A crossed roller bearing in a robot's wrist, 160 mm outside, stands 7.00 mm out of its housing, and its outer ring, which reaches in to 135 mm, has to be held down against about 3 kN of thrust without any play. Around it the housing has a flat face in a 194 mm recess, with eight M6 threads on 176 mm; a 64 mm bush stands 7.25 mm above that face, centred 122 mm from the bearing's axis and midway between two threads. A 122 mm hub turns inside the bearing's outer ring and a gear wheel turns 11.5 mm above the face, all in oil; the yearly need is 1,000.

The bearing stands proud, so a flat washer would not reach the housing. I use a hat-shaped ring, turned from C45 tube: a flange on the housing's face, a short wall round the bearing and a lip over its outer ring.

The lip's underside is 6.98 mm above the flange's, against 7.00 mm of bearing. The screws close that 0.02 mm and so nip the ring with no play. Each of the eight carries under 0.4 kN of the thrust. But a bearing of this size may be 0.1 mm narrow, and a ring of one fixed height would then leave it 0.08 mm of play. So I have each ring turned with 0.1 mm to spare under its flange. Each bearing's height above the face is measured in its housing, and the flange's underside is ground until the lip's underside is 0.02 mm less than that above it. From then on the ring stays with that bearing and housing. The model below is the ring ground for a bearing that stands out the full 7.00 mm; one that is 0.1 mm narrow leaves the flange 3.9 mm thick and the wheel 0.1 mm more room.

Height is tight. The flange is 4 mm thick, so an M6 head on it ends 10 mm above the face, level with the lip's top, and both clear the wheel by 1.5 mm. The 144 mm bore keeps the lip on the outer ring and 11 mm away from the hub. Where the bush stands, a 66 mm scallop is cut from the flange and leaves 1 mm round it.

The part in build123d (millimetres):

```python
"""Clamp ring. z runs along the bearing's axis; the housing's face lies at z = 110, and the bush on the -x side."""

import functools
import math
from typing import NamedTuple
from build123d import *

X, Y, Z = Vector(1, 0, 0), Vector(0, 1, 0), Vector(0, 0, 1)
ORIGIN = Vector(0, 0, 0)
CUT = Mode.SUBTRACT
STOCK = 4
LEAD = 0.8  # lead-in chamfer
CLEARANCE = {3: 3.4, 4: 4.5, 5: 5.5, 6: 6.6, 8: 9, 10: 11, 12: 13.5, 16: 17.5, 20: 22, 24: 28}
PITCH = {3: 0.5, 4: 0.7, 5: 0.8, 6: 1, 8: 1.25, 10: 1.5, 12: 1.75, 16: 2, 20: 2.5, 24: 3}
STAGE_5C = (4, 15, 46, 0.3)
BUSH_D = 64


def centres(stage):
    return stage[0] * (stage[1] + stage[2]) / 2


def polar(r, angle, u=X, v=Y):
    return (u * math.cos(math.radians(angle)) + v * math.sin(math.radians(angle))) * r


def on(at=ORIGIN, way=Z, turn=0):
    """The plane through a point that faces a way."""
    across = Y if abs(way.X) > 0.9 else (X - way * way.X).normalized()
    return Plane(Vector(at), x_dir=across.rotate(Axis(ORIGIN, way), turn), z_dir=way)


def ring(d, count, at=ORIGIN, way=Z, first=0):
    """Points on a pitch circle: so many evenly spaced, or at a list of angles."""
    angles = count if isinstance(count, list) else [first + 360 * k / count for k in range(count)]
    return [on(at, way).from_local_coords(polar(d / 2, a)) for a in angles]


def outline(corners, plane=Plane.XY, r=0):
    """A closed sketch through corners (u, v) or (u, v, radius); a single one is the centre of a circle."""
    if len(corners) == 1:
        with BuildSketch(plane) as disc:
            with Locations(tuple(corners[0][:2])):
                Circle(corners[0][2])
        return disc.sketch
    bends = []
    for before, corner, after in zip([corners[-1], *corners], corners, [*corners[1:], corners[0]]):
        p, radius = Vector(corner[:2]), corner[2] if len(corner) > 2 else r
        a, b = (Vector(before[:2]) - p).normalized(), (Vector(after[:2]) - p).normalized()
        half = math.radians(a.get_angle(b)) / 2
        back = radius / math.tan(half)
        bends.append((p + a * back, p + (a + b).normalized() * (radius / math.sin(half) - radius), p + b * back) if radius else (p,))
    return joined(bends, plane)


def joined(bends, plane):
    with BuildSketch(plane) as sketch:
        with BuildLine():
            for bend, following in zip(bends, [*bends[1:], bends[0]]):
                if len(bend) == 3:
                    ThreePointArc(*bend)
                if (following[0] - bend[-1]).length > 1e-6:
                    Line(bend[-1], following[0])
        make_face()
    return sketch.sketch


def turned(profile, at=ORIGIN, way=Z, mode=Mode.ADD):
    """Revolves a profile of (radius, height) or (radius, height, corner radius) about the line through a point."""
    across = on(at, way).x_dir
    return revolve(outline(profile, Plane(Vector(at), x_dir=across, z_dir=across.cross(way))), Axis(at, way), mode=mode)


def sleeve(bore, outside, z0, z1, lead=0.0):
    """The profile of a ring or pin, with its edges broken by lead."""
    a, b = bore / 2, outside / 2
    rim = [(b - lead, z0), (b, z0 + lead), (b, z1 - lead), (b - lead, z1)] if lead else [(b, z0), (b, z1)]
    return [*rim, *([(a + lead, z1), (a, z1 - lead), (a, z0 + lead), (a + lead, z0)] if lead and bore else [(a, z1), (a, z0)])]


class Seat(NamedTuple):
    """A machined round face between d and inner. With a wall it is the floor of a bore d; a negative wall is a spigot of the inner diameter."""
    name: str
    at: Vector
    way: Vector
    d: float
    inner: float
    wall: float = 0

    def cutters(self):
        r, high = self.d / 2, abs(self.wall)
        if self.wall > 0:
            profile = [(0, 0), (r, 0), (r, high - LEAD), (r + LEAD, high), (r + LEAD, high + 0.5), (0, high + 0.5)]
        elif self.wall < 0:
            profile = [(self.inner / 2, 0), (r, 0), (r, high + 1), (self.inner / 2 - LEAD - 1, high + 1), (self.inner / 2, high - LEAD)]
        else:
            profile = sleeve(self.inner, self.d, 0, STOCK + 1)
        return [on(self.at, self.way) * lathed(tuple(profile))]


class Holes(NamedTuple):
    """Holes from points against the way: "through", "blind", "tap", "ream", "spot" for a counterbore, or "duct", which ends in the drill's point."""
    kind: str
    points: list
    way: Vector
    d: float
    depth: float
    fine: float = 0

    @property
    def pitch(self):
        return self.fine or PITCH[self.d]

    @property
    def drilled(self):
        """Diameter and depth of the drill that goes first."""
        return {"tap": lambda: (round(self.d - self.pitch + 0.01, 1), self.depth + 2 * self.pitch), "ream": lambda: (self.d - 0.2, self.depth),
                "through": lambda: (self.d, self.depth + 0.5)}.get(self.kind, lambda: (self.d, self.depth))()

    def cutters(self):
        core, deep = self.drilled
        wall = [(self.d / 2, -self.depth), (core / 2, -self.depth), (core / 2, -deep)] if self.kind == "tap" else [(self.d / 2, -deep)]
        cutter = lathed(((0, 0.5), (self.d / 2, 0.5), *wall, (0, -deep - 0.3 * core * (self.kind == "duct"))))
        return [on(p, self.way) * cutter for p in self.points]


class Screws(NamedTuple):
    """Socket screws. The points lie where the thread begins; the heads stand a grip further along the way."""
    d: int
    length: int
    grip: float
    points: list
    way: Vector

    def tapped(self, depth=0):
        return Holes("tap", self.points, self.way, self.d, depth or math.ceil(self.length - self.grip + 1.5 * PITCH[self.d]))

    def heads(self, lift=0):
        return [p + self.way * (self.grip + lift) for p in self.points]

    def through(self, lift=0):
        return Holes("through", self.heads(lift), self.way, CLEARANCE[self.d], self.grip + lift)

    def spotted(self, d, depth):
        return Holes("spot", self.heads(depth), self.way, d, depth)


@functools.cache
def lathed(profile):
    with BuildPart() as piece:
        turned(list(profile))
    return piece.part


def machine(features):
    """Cuts seats, lands and holes."""
    add([solid for feature in features for cutter in feature.cutters() for solid in cutter.solids()], mode=CUT)


IDLER_5C = X * -centres(STAGE_5C)
BEARING_5_Y = (97, 117)
RING_FACE = 110
RING_SCREWS = Screws(6, 16, 4, ring(176, 8, Z * RING_FACE, first=22.5), Z)
NIP = 0.02  # by which the lip clamps the bearing's outer ring; the flange's underside is ground to give it, here for a bearing that stands out 7.00
RING_TOP = BEARING_5_Y[1] + 3
CLAMP_RING = [(80.6, RING_FACE), (96, RING_FACE), (96, RING_FACE + RING_SCREWS.grip), (82.7, RING_FACE + RING_SCREWS.grip), (82.7, RING_TOP), (72, RING_TOP),
              (72, BEARING_5_Y[1] - NIP), (80.1, BEARING_5_Y[1] - NIP), (80.1, RING_FACE + 0.5)]
RING_CUTS = [Seat("Room for the bush", IDLER_5C + Z * (RING_FACE + 4.5), -Z, BUSH_D + 2, BUSH_D + 2, 4.5), Holes("through", RING_SCREWS.points, -Z, CLEARANCE[6], RING_SCREWS.grip)]

with BuildPart() as clamp:
    turned(CLAMP_RING)
    machine(RING_CUTS)

result = clamp.part
```
